On the front of an arcade machine's tower, a closed hollow shelf carries two posts that hold the game's gun, and this piece is its upper side. It is welded to the tower's front face and inside a sheet rim that leaves 497 mm of width and 166.5 mm of depth, with 22.5 mm radii at the two front corners. The posts' feet, 60 mm square, are fastened from above by four M5 screws each on a 44 mm square, centred 136 mm out from the tower and 92 mm to one side and 180 mm to the other side of the middle; a player who leans on a post puts up to 65 Nm into its foot. We build 120 shelves a year, for indoor use.

A leaning player decides the thickness. The post's 65 Nm, applied 136 mm out on a depth of 166.5 mm, leaves about 41 Nm at the foot's inner edge. Spread over some 166 mm of width, that bends a 4 mm plate to 93 MPa, well under the 235 MPa of S235. Cabinet sheet of 1.5 mm would see about 660 MPa and fold.

The outline simply fills the rim. Since the shelf is closed underneath, no spanner reaches a loose nut. Eight 6.4 mm holes therefore take self-clinching M5 nuts, pressed in from below before the shelf is welded, so that the screws pull them tighter into the plate. The front holes still have 5.3 mm of metal to the edge.

The plate is laser cut, welded in the shelf and powder coated with the threads masked.

The part in FreeCAD (millimetres):

```python
"""Shelf top."""

import FreeCAD as App
import Part
from FreeCAD import Vector

SHEET = 1.5
PLATE = 4
CLINCH = {4: (5.4, 7.9, 2), 5: (6.4, 8.7, 2), 6: (8.7, 11, 4), 8: (10.5, 12.7, 5.5)}  # self-clinching nuts: hole, body, height
COL_W = 500
SHELF_D = 168
SHELF_R = 24
POST_X = -136
POST_Y = (92, -180)
POST_SCREWS = 44


def grid(dx, dy, at=(0, 0)):
    """The corners of a rectangle; two points if dy is 0."""
    return [(at[0] + x, at[1] + y) for x in (-dx / 2, dx / 2) for y in sorted({-dy / 2, dy / 2})]


POST_HOLES = [p for y in POST_Y for p in grid(POST_SCREWS, POST_SCREWS, (POST_X, y))]


def shelf_plate(t):
    depth = SHELF_D - SHEET
    width = COL_W - 2 * SHEET
    plate = Part.makeBox(depth, width, t, Vector(-depth, -width / 2, 0))
    corners = [
        e for e in plate.Edges
        if e.BoundBox.ZLength > t / 2 and e.BoundBox.XMax < -depth / 2
    ]
    return plate.makeFillet(SHELF_R - SHEET, corners)


holes = [Part.makeCylinder(CLINCH[5][0] / 2, PLATE, Vector(x, y, 0)) for x, y in POST_HOLES]
top = shelf_plate(PLATE).cut(holes)

result = top
Part.show(result)
```
